This is the barrel of a small air cylinder, clamped between two end covers. Heights are from its lower end face, on the bore axis.

- A 32 mm piston with a rubber seal and a plastic guide band runs in it.
- The covers' faces are 60.5 mm apart. A 31.95 mm spigot enters each end by 5 mm, with an O-ring that stands at 32.6 mm before it goes in.
- Four M6 tie bolts pass along it on a 34 mm square. The covers are 45 mm square.
- One side takes a bracket with three M6 screws at heights 12, 32 and 52 mm, 7 mm of full thread.
- Customers fix magnetic switches to the other sides with M3 square nuts, 5.5 x 1.8 mm. A magnet rides in the piston.
- Air to 0.7 MPa, dry, 0 to 60 °C.
- 1,000 a year.

Bolt holes, switch slots and bracket face all run along the axis, so one extruded section in 6063-T6 gives them together. At 1,000 a year that justifies a die. Aluminium also lets the magnet's field through to the switches.

The side screws set the thinnest wall round the bore. A 7 mm thread needs a core hole 8.55 mm deep, with a flat bottom: a 140° drill point would take another 0.9 mm of the wall. The boss therefore stands 27 mm from the axis, which leaves 2.45 mm to the bore. Hoop stress there is about 0.7 × 16 / 2.45 = 4.6 MPa.

The three other sides carry rails with a 5.8 x 2 mm slot behind a 4.4 mm gap, so the square nut slides but cannot turn or pull out. The wall under the slots is 4 mm.

The bore is finished to Ra 0.4 and anodised for the seal. Its 0.5 mm end chamfers open to 33 mm, wider than the O-ring, so the ring enters without being cut.

CAD program (build123d, mm):

```python
"""Tube."""

import math
from build123d import *

LEAD = 0.5  # lead-in chamfer of bores and spigots
POINT = 140  # point angle of the drills
M6 = (6, 1, 5)
CLEAR = {3: 3.4, 4: 4.5, 5: 5.5, 6: 6.6}
BORE = 32
SIDE, CORNER = 45, 2.3
FACE = 20  # axis to the sunk faces between the corner lobes
FACE_HALF, LOBE_FROM = 11.5, 14.5
TIE_PITCH = 34
HEAD_H, TUBE_L, ROD_COVER_H, BLOCK_H = 28, 60.5, 36, 16.5
RAIL_W, RAIL_GAP, RAIL_EDGE = 8.4, 4.4, 0.4
RAIL_SLOT, RAIL_SLOT_H, RAIL_LIP = 5.8, 2, 1  # undercut for a switch's square nut, DIN 562 M3 (5.5 x 1.8)
BOSS_X, BOSS_W = 27, 18
SIDE_HOLE_TOP, SIDE_HOLE_PITCH, MOUNT_DEPTH = 61, 20, 7  # 3 x M6 side mounting: top hole's distance below Z_ROTARY, pitch, depth of thread
Z_TUBE = HEAD_H
Z_ROD_COVER = Z_TUBE + TUBE_L
Z_BLOCK = Z_ROD_COVER + ROD_COVER_H
Z_ROTARY = Z_BLOCK + BLOCK_H
TIES = [(sx * TIE_PITCH / 2, sy * TIE_PITCH / 2) for sx in (-1, 1) for sy in (-1, 1)]
SIDE_HOLES = [Z_ROTARY - SIDE_HOLE_TOP - k * SIDE_HOLE_PITCH - Z_TUBE for k in range(3)]


def turned(*points):
    """A body of revolution about z through (diameter, z) points."""
    with BuildPart(mode=Mode.PRIVATE) as part:
        with BuildSketch(Plane.XZ):
            Polygon(*[(d / 2, z) for d, z in points], align=None)
        revolve(axis=Axis.Z)
    return part.part


def cone_height(d):
    return d / 2 / math.tan(math.radians(POINT / 2))


def drill_depth(thread, depth):
    """Full depth of the core hole under a blind thread."""
    return depth + 1.5 * thread[1] + 0.05


def bored(d, depth, lead=0.0, point=False):
    """The room of a hole that runs down from z = 0."""
    mouth = [(d + 2 * lead, 0), (d, -lead)] if lead else [(d, 0)]
    return turned((0, 0), *mouth, (d, -depth), (0, -depth - point * cone_height(d)))


def tapped(thread, depth, drilled=None, point=True):
    """The room of a tapped hole that runs down from z = 0, with its core hole and countersink."""
    d, _, core = thread
    drilled = drilled or drill_depth(thread, depth)
    return turned((0, 0), (d + 0.4, 0), (d, -0.2), (d, -depth), (core, -depth), (core, -drilled), (0, -drilled - point * cone_height(core)))


def cut(room, points, normal=(0, 0, 1)):
    """Takes a hole's room out of the piece being built, at each point of a face that looks along normal."""
    with Locations(*[Plane(point, z_dir=normal) for point in points]):
        add(room, mode=Mode.SUBTRACT)


def cylinder_outline(tube=False):
    """Corners of the cylinder's extruded section. The tube adds three switch rails and the mounting boss."""
    h = SIDE / 2
    lobe = [(h, CORNER - h), (h, -LOBE_FROM), (FACE, -FACE_HALF)]
    under = FACE + RAIL_SLOT_H
    top = under + RAIL_LIP
    rail = [(FACE, -RAIL_W / 2), (top - RAIL_EDGE, -RAIL_W / 2), (top, RAIL_EDGE - RAIL_W / 2), (top, -RAIL_GAP / 2), (under, -RAIL_GAP / 2), (under, -RAIL_SLOT / 2), (FACE, -RAIL_SLOT / 2)]
    boss = [(FACE, -BOSS_W / 2), (BOSS_X, -BOSS_W / 2)]
    points = []
    for quarter in range(4):
        half = lobe + ((rail if quarter else boss) if tube else [])
        side = half + [(x, -y) for x, y in reversed(half)]
        for _ in range(quarter):
            side = [(-y, x) for x, y in side]
        points += side
    return points


with BuildPart() as part:
    with BuildSketch():
        Polygon(*cylinder_outline(tube=True), align=None)
        with Locations(*TIES):
            Circle(CLEAR[6] / 2, mode=Mode.SUBTRACT)
    extrude(amount=TUBE_L)
    cut(bored(BORE, TUBE_L, LEAD), [(0, 0, TUBE_L)])
    cut(bored(BORE, 1, LEAD), [(0, 0, 0)], (0, 0, -1))
    cut(tapped(M6, MOUNT_DEPTH, point=False), [(BOSS_X, 0, z) for z in SIDE_HOLES], (1, 0, 0))

result = part.part
```
